Inside a rubber vacuum chamber, this plate clamps the chamber's rim up against a lid. Depths run down from its top seat, where a 12.4 mm pilot lands.

- Screw: M8 x 1 male, thread from 1.5 to 5.9 mm, tightened to 1.2 N m and often reopened.
- Rim: mouth 28 mm across, underside free at 6.1 mm. Press it up to 5.7 mm under the bead, which spans 28 to 32 mm. Load 260 N.
- Two opposite notches in the rim's underside, 3.2 mm wide at the foot, 1.2 mm high, out to 16.2 mm radius. Locate in them.
- Lid: sealing face at 1.8 mm. Two dogs at 90° to the notches, 5 mm wide, from 12.4 to 13.8 mm radius, reach down to 4.3 mm. Take their torque.
- It goes in through the mouth, which may stretch by 30 %.
- The chamber's floor rises from below: in the middle 17 mm, nothing may hang below the screw's end.
- Wet, 0 to 60 °C. 3,000 a year.

A thread that is reopened often shouldn't be cut in plastic. The plate is therefore moulded in PA6-GF30 round a thin M8 x 1 nut of stainless steel, 13 mm over flats. Its hexagonal seat takes the torque, and 1.5 mm of plastic over the nut forms the seat for the pilot.

The flange is 34 mm across, which stretches the mouth by 21 % on the way in. Its lower edge is bevelled for that. It reaches 2.6 mm under the rim, so it covers the full width of the bead. The 260 N spreads over about 257 mm², or 1 MPa. A 28.8 mm spigot fills the mouth with 3 % of stretch.

A dished plate with six stays, 1.1 mm thick, joins the spigot to an 18 mm boss without a thick mass of plastic. The dish makes room for the rising floor.

Two tapered keys, 3 mm wide, find the notches, and two slots 5.2 mm wide take the lid's dogs.

The part in build123d (millimetres):

```python
"""Retainer. The origin is the middle of the nut's underside."""

import math
from build123d import *

EDGE, BREAK = 0.5, 0.3
RIM_UNDER = 62
RIM_H = 4.7
BEAD_TOP = RIM_UNDER + RIM_H
CAP_TOP = 71.7
COLLAR_ROUND = 1
DRAFT = 1
HUB_L = 3.3
PLAY = 0.2
AXIAL_PLAY = 0.3
HUB_END = CAP_TOP - HUB_L
CAP_SQUEEZE = 0.4
FLANGE_SQUEEZE = 0.4
SEAL_Z, FLANGE_Z = BEAD_TOP - CAP_SQUEEZE, RIM_UNDER + FLANGE_SQUEEZE
KEY_W = 3
KEY_H = 1.2
KEY_R = 16
DOG_W = 5
DOG_L = 2.5
KEY_TAPER = 15
SPIGOT_D, SPIGOT_H, SPIGOT_LEAD = 28.8, 3.4, (0.7, 1.2)
FLANGE_D, FLANGE_T, FLANGE_LEAD = 34, 1.9, (2.2, 1.1)
RETAINER_WALL, BOSS_D, RETAINER_BORE, OVER_NUT, NUT_PROUD = 1.6, 18, 8.4, 1.5, 0.7
STAYS, STAY_T = 6, 1.1
SCREW_D = 8
NUT_AF = 13
NUT_H = 4
NUT_CHAMFER = 30
PILOT_END = HUB_END - AXIAL_PLAY
NUT_Z = PILOT_END - OVER_NUT - NUT_H


def tan(angle):
    return math.tan(math.radians(angle))


def cos(angle):
    return math.cos(math.radians(angle))


def round_corners(sketch, *corners):
    for at, radius in corners:
        fillet(sketch.vertices().sort_by_distance(at)[0], radius)


HANGING = (Align.CENTER, Align.CENTER, Align.MAX)


def keys(z, play):
    """Two tapered keys that stand on height z, opposite each other along X; with play, the notches for them."""
    inner = (SPIGOT_D - RETAINER_WALL) / 2
    with BuildPart() as both:
        with BuildSketch(Plane.YZ.offset(inner)):
            with Locations((0, z)):
                Trapezoid(KEY_W + play, KEY_H, 90 - KEY_TAPER, align=(Align.CENTER, Align.MIN))
        extrude(amount=KEY_R + play - inner)
        mirror(about=Plane.YZ)
    return both.part


def make_nut():
    flat, corner = NUT_AF / 2, NUT_AF / 2 / cos(30)
    bevel = (corner - flat) * tan(NUT_CHAMFER)
    with BuildPart() as nut:
        with BuildSketch(Plane.XZ):
            Polygon((SCREW_D / 2, 0), (flat, 0), (corner, bevel), (corner, NUT_H - bevel), (flat, NUT_H), (SCREW_D / 2, NUT_H), align=None)
        revolve(axis=Axis.Z)
        with BuildSketch():
            RegularPolygon(flat, 6, major_radius=False)
        extrude(amount=NUT_H, mode=Mode.INTERSECT)
    return nut.part


bore, boss, spigot, flange = RETAINER_BORE / 2, BOSS_D / 2, SPIGOT_D / 2, FLANGE_D / 2
inside, lean = spigot - RETAINER_WALL, SPIGOT_H * tan(DRAFT)
ledge, slot = FLANGE_Z - NUT_Z, SEAL_Z - DOG_L - AXIAL_PLAY - NUT_Z
low, spigot_top, boss_top = ledge - FLANGE_T, ledge + SPIGOT_H, NUT_H + OVER_NUT
heel, nose, edge = (flange - FLANGE_LEAD[0], low), (flange, low + FLANGE_LEAD[1]), (flange, ledge)
spigot_root, boss_root, boss_edge = (inside, ledge), (boss, NUT_PROUD + RETAINER_WALL), (boss - lean, boss_top)
with BuildPart() as retainer:
    # Flange and spigot, each with its lead-in, and the boss round the nut
    with BuildSketch(Plane.XZ) as section:
        Polygon((0, low), heel, nose, edge, (spigot, ledge),
                (spigot - lean, spigot_top - SPIGOT_LEAD[1]), (spigot - SPIGOT_LEAD[0], spigot_top), (inside + lean, spigot_top),
                spigot_root, boss_root, boss_edge, (0, boss_top), align=None)
        round_corners(section, (nose, EDGE), (edge, BREAK), ((spigot, ledge), BREAK), (spigot_root, EDGE), (boss_root, COLLAR_ROUND), (boss_edge, EDGE))
    revolve(axis=Axis.Z)
    # Stays from boss to spigot
    with BuildSketch(Plane.XY.offset(ledge - EDGE)):
        with PolarLocations((boss + inside) / 2, STAYS):
            Rectangle(inside - boss + 2 * EDGE, STAY_T)
    extrude(amount=SPIGOT_H, taper=DRAFT)
    # The dish under them leaves room for the rising floor
    with Locations((0, 0, NUT_PROUD)):
        Cone(inside, boss - EDGE, NUT_PROUD - low, align=HANGING, mode=Mode.SUBTRACT)
    # Keys for the rim, slots for the cap's dogs
    add(keys(ledge, 0))
    with BuildSketch(Plane.XY.offset(slot)):
        with PolarLocations(inside, 2, start_angle=90):
            Rectangle(3 * RETAINER_WALL, DOG_W + PLAY)
    extrude(amount=DOG_L, taper=-DRAFT, mode=Mode.SUBTRACT)
    # Room of the nut, and the bore for the fitting's screw
    add(make_nut(), mode=Mode.SUBTRACT)
    with Locations((0, 0, boss_top)):
        Cylinder(bore, boss_top - low, align=HANGING, mode=Mode.SUBTRACT)
        Cone(bore, bore + BREAK, BREAK, align=HANGING, mode=Mode.SUBTRACT)

result = retainer.part
```
